- 200,000 a year, for the underside of a 114 g quadcopter.
- Datum: ground z 0, rotors' centre x 0, y 0, nose −y.
- Mates with a lower shell at z 16.4, which has 1.6 holes at (±25.6, −30) and passes 1.7 mm screws at (±29.8, −46) and (±21.5, 36). Ribs under it keep the nose camera and its servo down, stop the battery, and hold the top of the contact plate from z 13.9 up.
- Battery: slides in from the tail with 10 N; 27.2 wide, z 5.6 to 16.1, front face at y 1.5. Latch barbs reach x ±17.45, with their square faces at y 41.4. Lugs 29.6 across in its top millimetre mark the right way up.
- Battery contact plate: 12 × 1.5 at y −1.
- Nose camera: 4.6 trunnions on an axis at y −62, z 11.8. Its servo, 11.8 × 13.5 × 6.2, starts at x 9.2, y −65.1.
- Downward camera: 8 × 8, lens barrel 5.5, at y −20, shoulder z 8.9.
- Video board: 25 × 33, centre y −29.5, underside z 12, with 1.6 holes for 1.4 mm screws at (10.2, −15.3) and (−10.2, −43.7). Board and servo draw up to 1.9 W.
- Keep 4 mm off the ground.

Most of this cover only encloses and locates, so low mass matters more than stiffness. Polypropylene with a 0.8 mm wall does that, moulded with the parting at the rim and 5° of draft.

The trunnion seats and the two air inlets open toward the rim, so the tool needs no slides there. The servo lies in a ribbed cradle.

At the tail the cover is an open channel. Tapered guides leave the battery 0.1 mm a side. Its barbs pass two catches and hook behind them by 0.8 mm. Kerbs up to z 8.2 stop the lugs if the pack is upside down. Two posts hold the lower part of the contact plate, and the lower shell holds its top against the battery's push.

Screw bosses and rests carry the video board, and a ring seats the downward lens. Eighteen slots, 2.8 mm wide, let the warm air out. Two pegs locate the cover, and 1 mm ears reach out to the screws.

CAD program (build123d, mm):

```python
"""Belly cover."""

import functools
import math
from build123d import *

TRAY_Z = 16.4  # lower shell on belly cover
BELLY_Z, BELLY_WALL, BELLY_DRAFT, BELLY_EDGE, BELLY_END, BELLY_EAR = 4.65, 0.8, 5, 1.8, 42.7, 1
BELLY_FLOOR = BELLY_Z + 0.85
SMALL_PILOT = 1.05
LARGE_CLEAR = 1.85
SMALL_BOSS = 3.0
CHIN_Y = -68.5
BODY_SCREWS = [(29.8, -46), (21.5, 36)]
BELLY_PEG, BELLY_PEG_TIP, BELLY_RIB = (25.6, -30), 23, 1
BELLY_PLAN = [(7.2, -51, 0.6), (7.2, -68.3, 2.6), (23.2, -68.3, 3.4), (28.1, -45, 30), (28.1, -23.2, 3.6), (21.1, -15.2, 6.4), (21.1, -3, 4),
              (16.2, 3, 3), (16.2, 32, 3), (19.3, 36.5, 3), (19.3, 55, 3)]  # a channel for the battery behind the waist, which widens for its latches
BAY_WINDOW = (11, 3, 38)  # half width, from, to
INTAKE = (12, 19, 11.5)  # air inlet in each cheek: from, to, sill
BELLY_VENTS = [((15.1,), -58, 13), ((2, 6, 14.4, 18.4, 22.4), -37, 22), ((2.9, 6.8, 14.4), -10, 11)]  # a row each: places across, middle, length
VENT_W = 2.8
VIDEO_Y = -29.5
VIDEO_Z = 12
VIDEO_SCREWS = [(10.2, 14.2), (-10.2, -14.2)]
VIDEO_RESTS = [(-10.2, 14.2), (10.2, -6)]
TILT_Y = -62
TILT_Z = 11.8
TRUNNION_D = 4.6
SENSOR_W = 8
LENS_D = 5.5
DOWN_Y, DOWN_Z = -20, 8.9
SERVO_X = 9.2
SERVO = (11.8, 13.5, 6.2)
SERVO_NOSE = 3.1
PACK_W = 27.2
PACK_Y0 = 1.5
PACK_Z1 = 16.1
PACK_LID = 1
PACK_RIM = PACK_Z1 - PACK_LID
PACK_SOCKET = (7.4, 6, 4)
CONTACT_Z, CONTACT_Y, CONTACT_PLATE = PACK_RIM - PACK_SOCKET[2] / 2, -1, (12, 1.5)
LATCH_X = 16.5
LIP_X = 18.2
CATCH_T, GUIDE_Y, GUIDE_PLAY = 1, 8.5, 0.1  # the bay's catches; its guides, which centre the pack before the blades meet it
KERB_TOP = 8.2


def lean(height, draft):
    return abs(height) * math.tan(math.radians(draft))


def mirrored(points):
    return [(side * x, y) for x, y in points for side in (1, -1)]


def both_sides(half):
    return half + [(-x, y, r) for x, y, r in half[::-1] if x]


def oblong(x0, x1, y0, y1, r):
    return [(x0, y0, r), (x1, y0, r), (x1, y1, r), (x0, y1, r)]


def outline(corners, z=0.0, inset=0.0):
    """The face through corners (x, y, radius), listed counter-clockwise, moved in by inset."""
    arcs = []
    for k, (x, y, r) in enumerate(corners):
        here = Vector(x, y, z)
        come = (here - Vector(*corners[k - 1][:2], z)).normalized()
        go = (Vector(*corners[(k + 1) % len(corners)][:2], z) - here).normalized()
        hand = math.copysign(1, come.cross(go).Z)
        left_in, left_out = Vector(-come.Y, come.X), Vector(-go.Y, go.X)
        mitre = (left_in + left_out) / (1 + come.dot(go))
        r = max(r - hand * inset, 0.2)
        centre = here + mitre * (inset + hand * r)
        arcs.append([centre - way * (hand * r) for way in (left_in, mitre.normalized(), left_out)])
    edges = []
    for k, arc in enumerate(arcs):
        edges += [Edge.make_three_point_arc(*arc), Edge.make_line(arc[2], arcs[(k + 1) % len(arcs)][0])]
    return Face(Wire(edges))


def drawn(face, z0, z1, draft):
    """A face that lies at z0, drawn up or down to z1 and leaning in by the draft."""
    rise = Vector(0, 0, abs(z1 - z0))
    solid = Solid.extrude_taper(face, rise, draft) if draft else Solid.extrude(face, rise)
    return solid if z1 > z0 else solid.mirror(Plane.XY.offset(z0))


def prism(corners, z0, z1, draft=0.0, inset=0.0):
    return drawn(outline(corners, z0, inset), z0, z1, draft)


def rib(x0, x1, y0, y1, root, tip, draft=0.6):
    """A rib, pad or pocket: its sizes hold at the tip, and it grows toward the root."""
    grown = 2 * lean(tip - root, draft)
    return drawn(Face.make_rect(abs(x1 - x0) + grown, abs(y1 - y0) + grown, Plane(((x0 + x1) / 2, (y0 + y1) / 2, root))), root, tip, draft)


def cone(x, y, d0, z0, d1, z1):
    base = Plane((x, y, z0), x_dir=(0, 1, 0), z_dir=(0, 0, z1 - z0))
    return Solid.make_cylinder(d0 / 2, abs(z1 - z0), base) if d0 == d1 else Solid.make_cone(d0 / 2, d1 / 2, abs(z1 - z0), base)


def peg(x, y, d, root, tip, draft=0.6):
    """A boss, pin or cored hole: d holds at the tip, and it grows toward the root."""
    return cone(x, y, d + 2 * lean(tip - root, draft), root, d, tip)


def mouth(x, y, d, z, way, size=0.3):
    """The lead-in of a hole that opens at z and runs that way."""
    return cone(x, y, d + 2 * size + 0.2, z - way * 0.1, d - 0.2, z + way * (size + 0.1))


def pilot(x, y, d, z, end):
    return [peg(x, y, d, z, end), mouth(x, y, d, z, math.copysign(1, end - z), 0.2)]


@functools.cache
def belly_body(inset=0.0, z1=TRAY_Z):
    """The belly cover as a solid, or what lies that far inside it."""
    with BuildPart() as body:
        add(prism(both_sides(BELLY_PLAN), z1, BELLY_Z + inset * (BELLY_FLOOR - BELLY_Z) / BELLY_WALL, BELLY_DRAFT, inset - lean(z1 - TRAY_Z, BELLY_DRAFT)))
        fillet(body.faces().sort_by(Axis.Z)[0].edges(), BELLY_EDGE - inset)
    return body.part


def belly_notches():
    """The trunnions' seats and the air inlets: all open toward the rim."""
    r = TRUNNION_D / 2 + 0.12
    seat = prism(oblong(TILT_Y - r, TILT_Y + r, TILT_Z - r, TRAY_Z + 4, r - 0.01), -SERVO_X, SERVO_X).moved(Plane.YZ.location)
    flare = rib(-SERVO_X, SERVO_X, TILT_Y - r - 0.01, TILT_Y + r + 0.01, TRAY_Z + 1, TILT_Z, 2)
    inlets = [rib(side * INTAKE[0], side * INTAKE[1], CHIN_Y - 1, CHIN_Y + 2.6, TRAY_Z + 1, INTAKE[2], 8) for side in (1, -1)]
    return [seat, flare, *inlets]


def bay_fittings():
    """On the left side of the bay: the tapered guide, the kerb, and the catch for the pack's latch."""
    root, side, wall = BELLY_FLOOR - 0.3, PACK_W / 2 + GUIDE_PLAY, BELLY_PLAN[7][0]
    guide = prism([(side - 0.1, GUIDE_Y, 0.3), (wall + 1, GUIDE_Y, 0.3), (wall + 1, GUIDE_Y + 6, 0.3), (side - 0.1, GUIDE_Y + 1, 1)], root, PACK_RIM - 0.4, 0.6)
    kerb = rib(side, side + 1, BELLY_PLAN[8][1] + 4, BELLY_END + 1, root, KERB_TOP)
    catch = rib(LATCH_X + 0.15, LIP_X + 2, BELLY_END - CATCH_T, BELLY_END + 1, root, PACK_RIM)
    return [solid & belly_body(BELLY_WALL / 2, TRAY_Z + 0.5) for solid in (guide, kerb, catch)]


root, wall = BELLY_FLOOR - 0.3, BELLY_WALL
servo_y0, servo_z = TILT_Y - SERVO_NOSE, TILT_Z - SERVO[2] / 2
with BuildPart() as cover:
    # Ears for the body screws
    with BuildSketch(Plane.XY.offset(TRAY_Z)):
        with Locations(*[(x - math.copysign(4, x), y) for x, y in mirrored(BODY_SCREWS)]):
            SlotCenterToCenter(8, 4.6)
    extrude(amount=-BELLY_EAR)
    add(belly_body())
    add(belly_body(wall, TRAY_Z + 1), mode=Mode.SUBTRACT)
    fittings = bay_fittings()
    add(fittings + [solid.mirror(Plane.YZ) for solid in fittings])
    split(bisect_by=Plane.XZ.offset(-BELLY_END), keep=Keep.TOP)
    add([peg(x, y, LARGE_CLEAR + 0.25, TRAY_Z - 2, TRAY_Z + 1, 0) for x, y in mirrored(BODY_SCREWS)], mode=Mode.SUBTRACT)
    add(belly_notches(), mode=Mode.SUBTRACT)
    # Pegs that locate it on the lower shell
    for x, y in mirrored([BELLY_PEG]):
        add([rib(x - math.copysign(1, x), x + math.copysign(3, x), y - 0.8, y + 0.8, root, TRAY_Z) & belly_body(wall / 2, TRAY_Z + 0.5), cone(x, y, 1.5, TRAY_Z, 1.1, BELLY_PEG_TIP)])
    # Battery bay: a window in its floor, and at its end two posts that hold the lower part of the contact plate, just clear of the battery
    add(prism(oblong(-BAY_WINDOW[0], *BAY_WINDOW, 3), BELLY_Z - 1, BELLY_FLOOR + 0.5), mode=Mode.SUBTRACT)
    for side in (1, -1):
        add(rib(side * (CONTACT_PLATE[0] / 2 - 1.3), side * (CONTACT_PLATE[0] / 2 + 1), CONTACT_Y - CONTACT_PLATE[1] / 2 - wall - 0.15, PACK_Y0 - 0.15, root, CONTACT_Z))
    add(rib(-CONTACT_PLATE[0] / 2 - 0.05, CONTACT_PLATE[0] / 2 + 0.05, CONTACT_Y - CONTACT_PLATE[1] / 2 - 0.05, CONTACT_Y + CONTACT_PLATE[1] / 2 + 0.05, TRAY_Z, BELLY_FLOOR), mode=Mode.SUBTRACT)
    # Seat of the downward camera, and the video board's bosses
    add(peg(0, DOWN_Y, LENS_D + 0.2 + 2 * wall, root, DOWN_Z))
    add([rib(x, x + math.copysign(BELLY_RIB, x), DOWN_Y - 2, DOWN_Y + 2, root, VIDEO_Z) for x in (-SENSOR_W / 2 - 0.1, SENSOR_W / 2 + 0.1)])
    add([rib(-SENSOR_W / 2 - 0.5, SENSOR_W / 2 + 0.5, DOWN_Y - 2, DOWN_Y + 2, root, DOWN_Z - 0.5)])
    add(peg(0, DOWN_Y, LENS_D + 0.15, DOWN_Z + 0.5, BELLY_Z - 0.5), mode=Mode.SUBTRACT)
    for x, y in VIDEO_SCREWS:
        add(peg(x, y + VIDEO_Y, SMALL_BOSS, root, VIDEO_Z))
        add(pilot(x, y + VIDEO_Y, SMALL_PILOT, VIDEO_Z, BELLY_FLOOR + 1), mode=Mode.SUBTRACT)
    add([peg(x, y + VIDEO_Y, 1.6, root, VIDEO_Z) for x, y in VIDEO_RESTS])
    # Cradle of the servo
    for x in (SERVO_X + 2, SERVO_X + SERVO[0] - 3):
        add(rib(x, x + BELLY_RIB, servo_y0 - 1.3, servo_y0 + SERVO[1] + 1.3, root, TILT_Z))
    add(rib(SERVO_X + SERVO[0] + 0.1, SERVO_X + SERVO[0] + 0.1 + BELLY_RIB, TILT_Y + 4, TILT_Y + 8, root, TILT_Z))
    add(rib(SERVO_X + 1, SERVO_X + SERVO[0] - 1, servo_y0 - 0.02, servo_y0 + SERVO[1] + 0.02, TILT_Z + 1, servo_z), mode=Mode.SUBTRACT)
    # Air outlets
    with BuildSketch(Plane.XY.offset(BELLY_Z)):
        for across, y, length in BELLY_VENTS:
            with Locations(*mirrored([(x, y) for x in across])):
                SlotOverall(length, VENT_W, rotation=90)
    extrude(amount=BELLY_FLOOR - BELLY_Z, mode=Mode.SUBTRACT)

result = cover.part
```
